Crossed rollers turn against each other where they touch, so we need a spacer between each pair.

The bearing has 36 rollers, 1.5 mm in diameter and 1.4 long, evenly spread on a 29.3 mm circle. Each leans 45° to the bearing axis, the opposite way to the last. They run in a square channel 1.51 mm across, and the fitted roller class fills it. Spacers go in one at a time through a round 2.5 mm hole.

The row must never jam: leave about 0.7 mm free around the whole track at 20 °C, and some at 70 °C. Lithium grease is the only lubricant, for life. The output turns at 274 rpm at most. With 1,500 bearings a year, that makes 54,000 spacers.

Length is the size that matters. Neighbouring roller axes are skew, and the distance square to both is 29.3 × sin 5° × cos 5° = 2.544 mm. Taking off the 1.51 mm roller and a 36th of the 0.7 mm free track leaves 1.015 mm.

Acetal slides well on steel and moulds cheaply at 54,000 a year. It grows more than the steel track: 36 × 1.015 × 0.0001 × 50 = 0.18 mm at 70 °C, so about 0.5 mm stays free.

The shape is a plain cylinder of 1.4 mm diameter, loose in the 1.51 mm channel. Each flat end has a pocket 0.5 mm wide and 0.2 deep that holds grease against the roller. The mould parts at mid-length and the gate is on the rim, which touches no roller.

The model, in OpenSCAD:

```openscad
// Separator.

$fn = 96;

RACE_D = 29.3;
ROLLERS = 36;
ROLLER_D = 1.5;
RACE_PLAY = 0.01;
TRACK_PLAY = 0.7;  // what rollers and separators leave free of the track; the last separator is trimmed to keep it
SEPARATOR_D = 1.4;
SEPARATOR_LEAN = 180 / ROLLERS;  // it lies flat on both its rollers, which are skew to each other
ROLLER_PITCH = RACE_D * sin(180 / ROLLERS) * cos(SEPARATOR_LEAN);  // from axis to axis, square to both
SEPARATOR_L = ROLLER_PITCH - (ROLLER_D + RACE_PLAY) - TRACK_PLAY / ROLLERS;
GREASE_POCKET_D = 0.5;
GREASE_POCKET_DEPTH = 0.2;

eps = 0.01;

module grease_pocket() {
    translate([0, 0, SEPARATOR_L / 2 - GREASE_POCKET_DEPTH])
        cylinder(d = GREASE_POCKET_D, h = GREASE_POCKET_DEPTH + eps);
}

module separator() {
    difference() {
        cylinder(d = SEPARATOR_D, h = SEPARATOR_L, center = true);
        grease_pocket();
        mirror([0, 0, 1]) grease_pocket();
    }
}

separator();
```
